- Closes the left half of the edge of a disc-shaped drone, between its two shells. People grip it there. Outdoors, dry.
- Datum: disc centre at ground; x right, y back, z up, mm.
- Shell edges: z 45 and 76, radius 225. They close in to z 56 and 70 at the front tip (−43, −220).
- Ribs on both shells stand behind it, 1.55 inside its outer face.
- It turns into the camera notch (side x −42, back y −162) and ends at a ring of 57 diameter, axis x 0, z 65.
- At the tail it stops at x −1.5; the other half's tongue lies 1.7 inside the outer face.
- Two 2.2 screws go down into the lower shell at (−154.7, ±149.4), seat z 45.
- A lamp 33 across sits 20.3° left of front, z 63. Its 4.8 stem goes in through the band, and so does its lead, 5.8 above the stem's middle.
- 5,000 a year.

A long thin strip that hands squeeze should bend and spring back, so it is polypropylene, injection moulded and drawn along z. The wall is 1.4 mm, which leaves 0.15 mm to the shells' ribs. It leans 0.55° for release.

Two screws can't hold such a long edge flush. Nine thin tabs, at most 1.6 mm wide, therefore reach 2.2 mm past both edges and hook behind the shells, two of them in the notch. Each screw stands in a deep sleeve tied to the wall by one web, with its head on a 1.4 mm floor, so the outside shows no screws.

The lamp's slot is 4.9 mm wide at the bottom and runs out at the top edge. Its sides lean 3.5°, so the two mould halves form it without a slide, and the lamp covers it. The end at the camera ring opens straight up in the same way.

The part in CadQuery (millimetres):

```python
"""Left band."""

import math
import cadquery as cq

DISC_R = 225
SHUT_OFF = 3.5  # the lean of slots and notches in which the halves of a mould shut on each other
BELLY = 33
BAND_LOW, BAND_TOP, BAND_DRAFT = 45, 76, 0.55
BAND_WALL = 1.4
BAND_GAP = 3
TIP_X, TIP_Y, TIP_LOW, TIP_TOP, TIP_R = 43, -220, 56, 70, 6.5  # the band at a cheek's tip
NOTCH_HALF = 42
NOTCH_Y = -162
NOTCH_R = 9
BAND_TABS = (-58, -36, -12, 12, 36, 60, 85)  # degrees from +x, on each side
TAB_RISE = 2.2
BAND_SLEEVES, SLEEVE_R, SLEEVE_D = (-44, 44), 215, 7.2  # for the screws that hold each half on the lower shell
LIGHT_ANGLE = 20.3
LIGHT_Z = 63
LIGHT_HOLE = 5.1
AXIS_Z = 65
COLLAR_R = 28.5
COLLAR_BACK = -149
WIDE_PASS = 3


def block(x0, x1, y0, y1, z0, z1):
    size = abs(x1 - x0), abs(y1 - y0), abs(z1 - z0)
    return cq.Workplane(origin=(min(x0, x1), min(y0, y1), min(z0, z1))).box(*size, centered=False)


def post(d, z0, z1, at=(0, 0), draft=0.0):
    """A round post or pin, d across at z0, that narrows toward z1 by its draft."""
    end_r = d / 2 - (z1 - z0) * math.tan(math.radians(draft))
    return cq.Workplane(obj=cq.Solid.makeCone(d / 2, end_r, z1 - z0, cq.Vector(*at, z0)))


def rib(x0, x1, y0, y1, z0, z1, draft=0.5):
    """A block with these sizes at z0, that narrows toward z1 by its draft."""
    e = abs(z1 - z0) * math.tan(math.radians(draft))
    width, depth = abs(x1 - x0), abs(y1 - y0)
    return (
        cq.Workplane(origin=((x0 + x1) / 2, (y0 + y1) / 2, z0))
        .rect(width, depth)
        .workplane(offset=z1 - z0)
        .rect(width - 2 * e, depth - 2 * e)
        .loft(ruled=True)
    )


def polar(r, angle):
    return r * math.cos(math.radians(angle)), r * math.sin(math.radians(angle))


def turned(body, angle):
    return body.rotate((0, 0, 0), (0, 0, 1), angle)


# the slopes on which the band narrows toward a cheek's tip: height at the tip, and the normal's x and y
SEAM_SLOPES = {1: (TIP_TOP, -0.18, -0.08), -1: (TIP_LOW, -0.25, -0.08)}


def seam(x, y, side):
    """Height of the band's edge."""
    z, nx, ny = SEAM_SLOPES[side]
    level = BAND_TOP if side > 0 else BAND_LOW
    return side * min(side * level, side * z - (x - TIP_X) * nx - (y - TIP_Y) * ny)


def disc_plan(inset, z):
    """The right half of the disc with its notch, seen from above."""
    r = DISC_R - inset
    side, back = NOTCH_HALF + inset, NOTCH_Y + inset
    tip_x = NOTCH_HALF + TIP_R  # centre of the tip's rounding
    tip_y = -math.sqrt((DISC_R - TIP_R) ** 2 - tip_x ** 2)
    scale = r / (DISC_R - TIP_R)
    return (
        cq.Workplane(origin=(0, 0, z))
        .moveTo(0, back)
        .lineTo(NOTCH_HALF - NOTCH_R, back)
        .tangentArcPoint((side, NOTCH_Y - NOTCH_R), relative=False)
        .lineTo(side, tip_y)
        .tangentArcPoint((tip_x * scale, tip_y * scale), relative=False)
        .threePointArc((r, 0), (0, r))
        .close()
        .val()
    )


def past_seam(side):
    """All that lies above the band's top edge, or below its bottom edge."""
    level = BAND_TOP if side > 0 else BAND_LOW
    z, nx, ny = SEAM_SLOPES[side]
    slope = cq.Workplane(cq.Plane((TIP_X, TIP_Y, z), None, (nx, ny, side))).rect(1000, 1000).extrude(100)
    return block(-260, 260, -260, 260, level, level + side * 60), slope


def arch():
    """The way through the notch's back wall for the gimbal's collar."""
    start = COLLAR_BACK + 1
    return cq.Workplane("XZ", origin=(0, start, AXIS_Z)).circle(COLLAR_R + 0.1).extrude(start - (NOTCH_Y - 8))


def band_wall(inset):
    """All that lies within the band's leaning wall, so far in from its outside."""
    low, top = BAND_LOW - 5, BAND_TOP + 5
    lean = (top - low) * math.tan(math.radians(BAND_DRAFT))
    ends = [disc_plan(inset - 0.35 + e, z) for z, e in ((low, 0), (top, lean))]
    return cq.Workplane(obj=cq.Solid.makeLoft(ends, True))


TAB_PLACES = [(*polar(DISC_R, a), a) for a in BAND_TABS] + [(NOTCH_HALF, y, 180) for y in (-205, -178)]


def band_tab(x, y, angle):
    """A tab, and the root that ties it to the band."""
    low, top = seam(x, y, -1), seam(x, y, 1)
    side = [(-1.85, low - 0.6), (-2.4, low - TAB_RISE), (-2.8, low - TAB_RISE), (-3.2, top), (-3.2, top + TAB_RISE), (-2.1, top + TAB_RISE), (-1.5, top + 0.6)]
    plate = cq.Workplane("XZ").polyline(side).close().extrude(3, both=True)
    root = block(-2.2, -0.6, -3, 3, low - 1, top + 1)
    flanks = rib(-5, 1, -0.8, 0.8, top + TAB_RISE + 1, BELLY, 0.55)
    return [turned(s.intersect(flanks), angle).translate((x, y, 0)) for s in (plate, root)]


def light_slot():
    """The slot for a front light's cap and lead, hidden by its lens."""
    half = LIGHT_HOLE / 2 - 0.1
    return turned(rib(-half, half, -DISC_R - 3, -DISC_R + 4, LIGHT_Z - LIGHT_HOLE / 2, BAND_TOP + 5, -SHUT_OFF), LIGHT_ANGLE)


def band_end():
    """The arch, carried straight up from its widest place"""
    return arch().union(rib(-COLLAR_R - 0.12, COLLAR_R + 0.12, NOTCH_Y - 6, NOTCH_Y + 6, AXIS_Z, BAND_TOP + 5, -SHUT_OFF))


def sleeve_bore(d, low):
    return post(d, low, BAND_TOP + 1, (SLEEVE_R, 0), -0.5)


def band_sleeve():
    """A deep counterbore on a web; its screw goes down into the lower shell"""
    web = rib(SLEEVE_R, DISC_R - 0.8, -0.65, 0.65, BAND_TOP, BAND_LOW + 2, 0.5)
    return (
        post(SLEEVE_D, BAND_LOW, BAND_TOP, (SLEEVE_R, 0), -0.5)
        .union(web)
        .cut(sleeve_bore(SLEEVE_D - 2.2, BAND_LOW + BAND_WALL))
        .cut(sleeve_bore(WIDE_PASS, BAND_LOW - 1))
    )


def band_half():
    tabs, roots = zip(*[band_tab(*place) for place in TAB_PLACES])
    band = band_wall(0).cut(band_wall(BAND_WALL))
    for root in roots:
        band = band.union(root)
    for tool in (*past_seam(1), *past_seam(-1), band_end()):
        band = band.cut(tool)
    band = band.cut(block(-5, BAND_GAP / 2, -260, 260, 0, 120))
    for part in (*tabs, *[turned(band_sleeve(), a) for a in BAND_SLEEVES]):
        band = band.union(part)
    return band.cut(light_slot())


result = band_half().mirror("YZ")
```
